In the foot of the thinnest tube of a telescopic suitcase handle (bore 14 x 8 mm), a body must house a sprung lock pin, pass on the release to the next stage and stop the tube from being pulled out with 142 N. With x from the bore's wall on the lock side and z from the tube's lower end, the lock pin is 5 mm wide and lies between z = 0.5 and 7.3, its spring ends at x = 13.2, and a 2.5 mm push rod comes down to it at x = 4.3. The next tube's bore is 18 x 12 mm, and a guide sleeve in it, 16.2 x 10.2 mm inside, is the stop; stowed, the next stage's top lies at z = -2.5, and its own lock must be pushed down to z = -11 through a 3 mm hole at x = 2.3. Yearly need: 60,000.

Pin, rod and the next tube all slide on this body, so I mould it in acetal, which runs well unoiled. A 13.9 x 7.9 mm block fills the tube. Its pocket gives the lock pin 0.25 mm on each side, and the rod's hole has a countersunk mouth, so that a long rod finds it.

Below the tube, a 2.5 mm thick foot of 17.7 x 11.7 mm stands out past the tube's walls. It meets the guide sleeve with 0.75 mm on each side, which makes the stop, and it rests on the next stage when stowed.

Under the foot, a finger 8.5 mm long does for the next lock what the rod does here. It is 2.5 mm thick near its chamfered tip.

A 2 mm cross pin, in a hole drilled above the pocket and clear of the rod, holds the plug in the tube. At 142 N it presses on the acetal with 142/(2 x 7.9) = 9 MPa.

The model, in OpenSCAD:

```openscad
// Top plug.
//
// Here z = 0 is the underside of the foot, 2.5 below the tube's lower end,
// and x = 0 is the middle of the tube: the bore's wall on the lock side is at x = -7.

$fn = 96;
eps = 0.01;

DRAFT = 1;
PIN_DRAFT = 0.6;
TUBE_WALL = 1;
TUBES = [for (k = [0:1]) [16 + 4 * k, 10 + 4 * k, 2.5 + k]];  // wide, deep, corner
PLUG = 12;
FOOT = 2.5;
PIN_Z = 7.5;
CROSS_PIN = 2;
PIN_BODY = 7.6;
ROD = 2.5;
ROD_X = 4.3;
PRESS = 5;
PIN_SPRING = 5.6;
ROD_TIP = PIN_Z + 1;

function bore_x(k) = TUBE_WALL - TUBES[k][0] / 2;

// A block about the z axis with rounded corners, narrowing upwards from z = 0;
// root carries its sides on below that
module rounded(wide, deep, r, h, taper, root = 0) {
    hull()
        for (sx = [-1, 1], sy = [-1, 1])
            translate([sx * (wide / 2 - r), sy * (deep / 2 - r), -root])
                cylinder(h = h + root, r1 = r + root * tan(taper), r2 = r - h * tan(taper));
}

// The lock body in the foot of the top tube; its finger trips the pin of the stage below
x = bore_x(0);
deep = TUBES[0][1];
cross_x = 11.3;
cross_z = 12.2;
high = max(PLUG, cross_z + 2.3);

module body() {
    translate([0, 0, FOOT])
        rounded(13.9, 7.9, 1.5, high - FOOT, PIN_DRAFT, root = eps);
}

// The foot narrows downwards
wide_1 = TUBES[1][0];
deep_1 = TUBES[1][1];
corner_1 = TUBES[1][2];
gap = TUBE_WALL + 0.15;

module foot() {
    translate([0, 0, FOOT])
        mirror([0, 0, 1])
            rounded(wide_1 - 2 * gap, deep_1 - 2 * gap, corner_1 - gap, FOOT, DRAFT);
}

tip = ROD_TIP - PRESS - PLUG;

module finger() {
    translate([bore_x(1) + ROD_X, 0, 0])
        rotate_extrude()
            polygon([
                [0, eps],
                [ROD / 2 + 0.08, eps],
                [ROD / 2 + 0.08, 0],
                [ROD / 2, tip + 0.5],
                [ROD / 2 - 0.5, tip],
                [0, tip]
            ]);
}

// Room for the pin and its spring
module pocket() {
    size = [5.5, 7.3];
    long = PIN_BODY + PIN_SPRING;
    inset = 2 * long * tan(PIN_DRAFT);
    translate([x, 0, PIN_Z - 1.1])
        rotate([90, 0, 90])
            linear_extrude(height = long, scale = [1 - inset / size[0], 1 - inset / size[1]])
                square(size, center = true);
}

module cross_hole() {
    translate([x + cross_x, 0, cross_z])
        rotate([90, 0, 0])
            cylinder(h = 2 * deep, d = CROSS_PIN, center = true);
}

// The rod's hole, countersunk at the top
module rod_hole() {
    sink_r = (ROD + 1.7) / 2;
    sink_angle = 37;
    sink_h = sink_r / tan(sink_angle);
    translate([x + ROD_X, 0, 0]) {
        translate([0, 0, PIN_Z])
            cylinder(h = high - PIN_Z + eps, d = ROD + 0.5);
        translate([0, 0, high - sink_h])
            cylinder(h = sink_h + eps, r1 = 0, r2 = sink_r + eps * tan(sink_angle));
    }
}

difference() {
    union() {
        body();
        foot();
        finger();
    }
    pocket();
    rod_hole();
    cross_hole();
}
```
